A robot's wrist camera and five teaching buttons need a body that stands beside the tool flange, in splashes (IP54, with liquid gasket on its faces to the cylinder and the hood) and under the push of a thumb. Taking z = 0 at the flange's face and x outward from its axis, it sits on an 86 mm cylinder with a 3 mm dowel at z = -45, a 9 mm wire hole at z = -32 and two M4 screws that come out of the cylinder at y = ±10, z = -34, slanting 30° forward, and it must not touch an 86 mm light ring ahead of z = -17. The 45 g camera is fixed at z = -4 by two M3 posts 47 mm apart across x = 78, under a hood 62 mm wide that reaches from x = 46.5 to 103; the M12 buttons, 11 mm long behind their seats, sit at x = 73, four at y = ±26.5 and z = -42 and -22, one facing back at z = -58.5. We build 300 a year.

At 300 a year, a rounded hollow body with a neck suits sand casting in A356, with a core that reaches in from the open front. Seats, saddle and button fields are then milled.

The body meets the hood at full size, 57 x 62 mm, and rounds off toward the back. Its hollow is 40 mm wide at the front, which leaves side walls of 11 mm. The post threads need them: at y = ±23.5 an M3 thread stays 2 mm clear of the hollow. Beside the buttons about 7 mm of wall is left for their threads.

The neck is 40 mm wide at its waist and flares toward the cylinder, where the saddle is about 48 mm wide between faced edges. That gives the dowel and both slanted screws solid metal. From z = -17.5 forward the saddle is cut 0.2 mm deeper, so it bears on the cylinder and clears the light ring. Two fine grooves carry the edges of the button fields round the back.

CAD program (build123d, mm):

```python
"""Pod shell."""

import math
from dataclasses import dataclass
from functools import cache
from build123d import *

FLANGE_OFFSET = 113.2
PIN_PRESS = 0.02
PITCH = {2: 0.4, 2.5: 0.45, 3: 0.5, 4: 0.7, 5: 0.8, 6: 1, 8: 1, 10: 1.5, 12: 0.75, 16: 1.5, 25: 0.75}  # M8, and from M12 on, are fine threads
CLEARANCE = {2: 2.4, 2.5: 2.9, 3: 3.4, 4: 4.5, 5: 5.5, 6: 6.6, 8: 9, 10: 11}
SUNK_HEAD = 2.24


@dataclass(frozen=True)
class JointSize:
    """One size of joint module. z runs from the output to the cap, x into the neck; the origin is where their axes cross."""

    name: str
    reach: float  # to the seam at the output
    neck: float  # to the seam at the neck
    top: float  # to the top of the cap
    seam_d: float
    barrel: tuple  # (radius, z) along the outside, from the output's end to the cap's rim
    dish_d: float  # sunk field of the cap
    rim: tuple  # (z on the axis, slope) of the housing's slanted rim
    cap_edge: tuple  # the same of the cap's edge
    collar: float  # length of the collar that takes the next flange or link
    collar_d: float
    socket_d: float
    throat_d: float
    ring: float  # width of the seam ring
    collar_screws: int
    dowel: float  # diameter of the collar's dowels
    screw: int  # thread of the gear's and the collar's screws
    web: float  # of the output flange
    hub: float  # how far the flange's hub stands past the seam
    teeth_d: float
    spline_d: float
    spline: float
    spline_pcd: float
    spline_screws: int
    race_d: float
    gear_d: float
    gear_pcd: float
    outer_ring: float
    brim: float
    carrier: float
    journal_d: float
    bearing_d: float
    shaft_bore: float
    flange_seal_d: float
    carrier_seal_d: float
    stator_d: float
    stack: float
    winding: float  # overhang at each end of the stack
    gap_d: float
    rotor_bore: float
    floor: float  # z of the bulkhead's rear face
    bay_d: float
    channel: tuple  # (x, z, width) of the cable way beside the motor
    post_r: float
    post_angles: tuple
    top_post: float
    plugs: tuple  # mouths of the tube's, the neck's and the motor's plug on the driver board
    discs: tuple  # the clutch's disc springs: strip, free height of one, height of the stack as set
    preload: tuple  # the shaft bearings' wave washer, which also bears the wave generator's thrust: strip, free height, N as fitted
    torque_constant: float  # N m an ampere
    amps: tuple  # without end, and for seconds
    speed: float  # degrees a second

    mouth = property(lambda j: -j.reach + j.collar + SEAM_GAP)
    collar_step = property(lambda j: j.collar - LIP_ROOM)
    collar_end = property(lambda j: j.collar - 0.5)
    nose_d = property(lambda j: j.socket_d + 2 * COLLAR_NOSE)
    collar_screw = property(lambda j: (j.ring + j.collar_step) / 2)
    collar_grip = property(lambda j: 2 * j.screw + 4)  # length of the collar's screws and dowels
    face = property(lambda j: -j.reach + j.web)
    gear_front = property(lambda j: -j.reach + j.collar + 0.5 + j.screw)
    gear_back = property(lambda j: j.gear_front + j.outer_ring + j.brim)
    seat = property(lambda j: j.gear_back + j.carrier)
    rear_bearing = property(lambda j: j.seat - 0.5 - BEARING_WIDTH)
    stack_front = property(lambda j: j.seat + CARRIER_PILOT + 1 + j.winding)
    stack_back = property(lambda j: j.stack_front + j.stack)
    clutch = property(lambda j: j.floor + RATCHET_Z - LINING - CLUTCH_WASHER - j.discs[2])
    board_d = property(lambda j: j.bay_d - 1.5)
    well = property(lambda j: j.floor + DRIVER_Z + BOARD + j.top_post + WELL_FLOOR)


SMALL = JointSize(
    "Small", reach=59, neck=47, top=55, seam_d=86, barrel=((44.3, -22), (45, 3), (44.6, 26), (43.6, 42), (42.8, 49)), dish_d=56,
    rim=(24.5, 0.46), cap_edge=(31.5, 0.36), collar=13, collar_d=82, socket_d=72, throat_d=64, ring=3.6, collar_screws=8, dowel=4, screw=3,
    web=5, hub=5.8, teeth_d=43.2, spline_d=60, spline=6.5, spline_pcd=54, spline_screws=8, race_d=64, gear_d=80, gear_pcd=74,
    outer_ring=12.5, brim=2.5, carrier=3, journal_d=25, bearing_d=37, shaft_bore=19, flange_seal_d=47, carrier_seal_d=66,
    stator_d=60, stack=10, winding=4.5, gap_d=43, rotor_bore=33, floor=3, bay_d=80, channel=(33, -12, 32),
    post_r=35.5, post_angles=(60, 180, 300), top_post=14, plugs=((0, -20), (22, -2), (21.5, 12)),
    discs=(0.4, 0.85, 2), preload=(0.4, 1.6, 60), torque_constant=0.125, amps=(4.2, 5.7), speed=225)
SEAM_GAP = 0.3
BEARING_WIDTH = 7
CARRIER_PILOT = 1.5
COLLAR_NOSE = 1.5
LIP_ROOM = 2
WELL_FLOOR = 1.8
CLUTCH_WASHER = 1
LINING = 0.5
RATCHET_Z = 7.5
BOARD, ENCODER_Z, MIDDLE_POST = 1.6, 20, 8
DRIVER_Z = ENCODER_Z + BOARD + MIDDLE_POST
END_SEAM = SMALL.reach - FLANGE_OFFSET
END_FRONT = -13
LIGHT_RING = 4
POD_Z, POD_SEAT, POD_RELIEF, POD_RELIEF_Z = -32, SMALL.seam_d / 2, 0.2, END_FRONT - LIGHT_RING - 0.5
NECK_ROWS = ((29, -54, -7.5, 56), (35, -54.5, -7.5, 51.5), (40, -53, -7.5, 45), (46, -50.5, -7.5, 40), (53, -52.5, -7.5, 43), (60, -52, -7.5, 44))
POD_SOLE = 35.5  # the saddle's edges are faced back to a land
POD_WAY_D = 9
POD_DOWEL_Z = -45
POD_SCREW_X = 41.2
POD_SCREW_Y = 10
POD_SCREW_SLANT = 30
POD_SEAM = -4
CAMERA_X = 78
CAMERA_POSTS = 47
POD_ROWS = ((-58.5, 62.5, 84, 24), (-55, 55, 92, 41), (-50, 50.5, 96.5, 51), (-42, 47.5, 100, 58),
            (-30, 46, 102.3, 61.5), (-16, 46, 103, 62), (POD_SEAM, 46, 103, 62))
BUTTON_X, BUTTON_Z, BUTTON_SEAT, BUTTON_FIELD = 73, (-42, -22), 26.5, 21
REAR_BUTTON_SEAT, FIELD_LINE_D, FIELD_LINE = POD_ROWS[0][0], 2, 0.5


def polar(radius, angle):
    return radius * math.cos(math.radians(angle)), radius * math.sin(math.radians(angle))


def frame(origin, z, x=None):
    return Location(Plane(origin=origin, z_dir=z, x_dir=x))


def section(points):
    """Half the cross-section of a round piece, from (radius, z) corners."""
    with BuildSketch(Plane.XZ) as half:
        with BuildLine():
            Polyline(*points, close=True)
        make_face()
    return half.sketch


def rod(d, z0, z1, mode=Mode.ADD):
    with Locations((0, 0, (z0 + z1) / 2)):
        Cylinder(d / 2, abs(z1 - z0), mode=mode)


def slab(length, width, z0, z1, mode=Mode.ADD):
    with Locations((0, 0, (z0 + z1) / 2)):
        Box(length, width, abs(z1 - z0), mode=mode)


def turned(points):
    with BuildPart() as piece:
        revolve(section(points), Axis.Z)
    return piece.part


@dataclass
class Holes:
    """Like holes. Each place is a mouth, its z pointing out of the metal. Kinds: drill, flat, ream, tap, and sink for a countersunk screw."""

    kind: str
    size: float
    depth: float
    places: list
    through: bool = False

    d = property(lambda h: CLEARANCE[h.size] if h.kind == "sink" else h.size)
    core_d = property(lambda h: round((h.size - PITCH[h.size]) * 20) / 20)
    core_depth = property(lambda h: h.depth + 2 * PITCH[h.size])
    sink_d = property(lambda h: SUNK_HEAD * h.size)

    def only(self, *numbers):
        return Holes(self.kind, self.size, self.depth, [self.places[k] for k in numbers], self.through)


def drill(*groups):
    for holes in groups:
        with Locations(*holes.places):
            rod(holes.d, -holes.depth, 0.2, Mode.SUBTRACT)
            if holes.kind == "tap" and not holes.through:
                rod(holes.core_d, -holes.core_depth, 0, Mode.SUBTRACT)
            if holes.kind == "sink":
                add(turned([(0, -holes.sink_d / 2 + 1), (1, -holes.sink_d / 2 + 1), (holes.sink_d / 2 + 0.2, 0.2), (0, 0.2)]), mode=Mode.SUBTRACT)


def on_face(z, points, up=1):
    return [frame((x, y, z), (0, 0, up), (1, 0, 0)) for x, y in points]


def radial(radius, z, angle):
    return frame((*polar(radius, angle), z), (*polar(1, angle), 0), (0, 0, 1))


FLIP = Rot(180, 0, 0)
POD_SEAT_AT, POD_DOWEL_AT = radial(POD_SEAT, POD_Z, 0), radial(POD_SEAT, POD_DOWEL_Z, 0)
POD_SCREWS = [Pos(POD_SCREW_X, side * POD_SCREW_Y, POD_Z - 2) * Rot(0, -90 - POD_SCREW_SLANT, 0) for side in (1, -1)]


def pod_section(z, low, high, width, wall=0, fullness=0.42):
    with BuildSketch(Plane.XY.offset(z)) as outline:
        x0, x1, y, draft = low + wall, high - wall, width / 2 - wall, 0.012 * width
        Polygon((x0, 0), (x0 + draft, -y), (x1 - draft, -y), (x1, 0), (x1 - draft, y), (x0 + draft, y), align=None)
        fillet(outline.vertices().filter_by(lambda v: abs(v.Y) > 1), fullness * min(high - low, width) - wall)
    return outline.sketch


def neck_section(x, back, front, width):
    """Round behind and fuller in front; both ends have draft from the parting, y = 0."""
    with BuildSketch(Plane.YZ.offset(x)) as outline:
        y, draft = width / 2, 0.012 * width
        Polygon((0, back), (y, back + draft), (y, front - draft), (0, front), (-y, front - draft), (-y, back + draft), align=None)
        fillet(outline.vertices().filter_by(lambda v: abs(v.X) > 1 and v.Y > POD_Z), 0.25 * width)
        fillet(outline.vertices().filter_by(lambda v: abs(v.X) > 1 and v.Y < POD_Z), 0.45 * width)
    return outline.sketch


@cache
def pod_outside():
    with BuildPart() as body:
        loft([pod_section(*row) for row in POD_ROWS])
        loft([neck_section(*row) for row in NECK_ROWS])
    return body.part


def pod_room(past=0):
    """Cored from the front."""
    low, high = POD_ROWS[-1][1] + 4.5, POD_ROWS[-1][2] - 4.5
    with BuildPart() as room:
        loft([pod_section(*row)
              for row in ((-51, low + 11, high - 13, 30), (-42, low + 3, high - 5, 38), (-28, low + 0.5, high - 1, 39), (POD_SEAM, low, high, 40))],
             ruled=True)
        if past:
            extrude(pod_section(POD_SEAM, low, high, 40), past)
    return room.part


BUTTON_SEATS = [*(frame((BUTTON_X, side * BUTTON_SEAT, z), (0, side, 0), (0, 0, 1)) for side in (1, -1) for z in BUTTON_Z),
                frame((BUTTON_X, 0, REAR_BUTTON_SEAT), (0, 0, -1), (0, 1, 0))]
CAMERA_POST_PLACES = [(CAMERA_X, side * CAMERA_POSTS / 2) for side in (1, -1)]


def pod_holes():
    return {"wires": Holes("drill", POD_WAY_D, 15, [POD_SEAT_AT * Pos(0, 0, -0.5) * FLIP], through=True),
            "dowel": Holes("ream", 3 - PIN_PRESS, 5, [POD_DOWEL_AT * FLIP]),
            "foot": Holes("tap", 4, 11, [at * Pos(0, 0, 1.5) for at in POD_SCREWS]),
            "posts": Holes("tap", 3, 6, on_face(POD_SEAM, CAMERA_POST_PLACES)),
            "buttons": Holes("tap", 12, 13, BUTTON_SEATS, through=True)}


def button_field(side):
    with BuildSketch(Plane(origin=(BUTTON_X, side * BUTTON_SEAT, sum(BUTTON_Z) / 2), x_dir=(0, 0, 1), z_dir=(0, side, 0))) as field:
        SlotCenterToCenter(BUTTON_Z[1] - BUTTON_Z[0] + 4, BUTTON_FIELD)
    return field.sketch


def field_lines():
    """The edges of the button fields run on round the pod's back as two fine grooves: the centres of the ball that cuts them."""
    lines = []
    for side in (1, -1):
        rays = [Axis((BUTTON_X + side * (BUTTON_FIELD / 2 - 1), 0, BUTTON_Z[0]), (0, *polar(1, angle))) for angle in range(160, 381, 10)]
        hits = [max(pod_outside().find_intersection_points(ray), key=lambda hit: hit[0].dot(ray.direction)) for ray in rays]
        lines.append(Spline([at + Vector(0, normal.Y, normal.Z).normalized() * (FIELD_LINE_D / 2 - FIELD_LINE) for at, normal in hits]))
    return lines


with BuildPart() as piece:
    add(pod_outside())
    rod(2 * POD_SEAT, END_SEAM - 5, 0, Mode.SUBTRACT)  # the saddle; it clears the light ring and the tool flange
    rod(2 * (POD_SEAT + POD_RELIEF), POD_RELIEF_Z, 0, Mode.SUBTRACT)
    slab(2 * POD_SOLE, 2 * POD_SEAT, END_SEAM - 5, 0, Mode.SUBTRACT)
    add(pod_room(), mode=Mode.SUBTRACT)
    for side in (1, -1):
        extrude(button_field(side), 10, mode=Mode.SUBTRACT)
    for line in field_lines():
        with BuildSketch(Plane(origin=line @ 0, x_dir=(line % 0).cross(Vector(1, 0, 0)), z_dir=line % 0)):
            Circle(FIELD_LINE_D / 2)
        sweep(path=line, mode=Mode.SUBTRACT)
    drill(*pod_holes().values())

result = piece.part
```
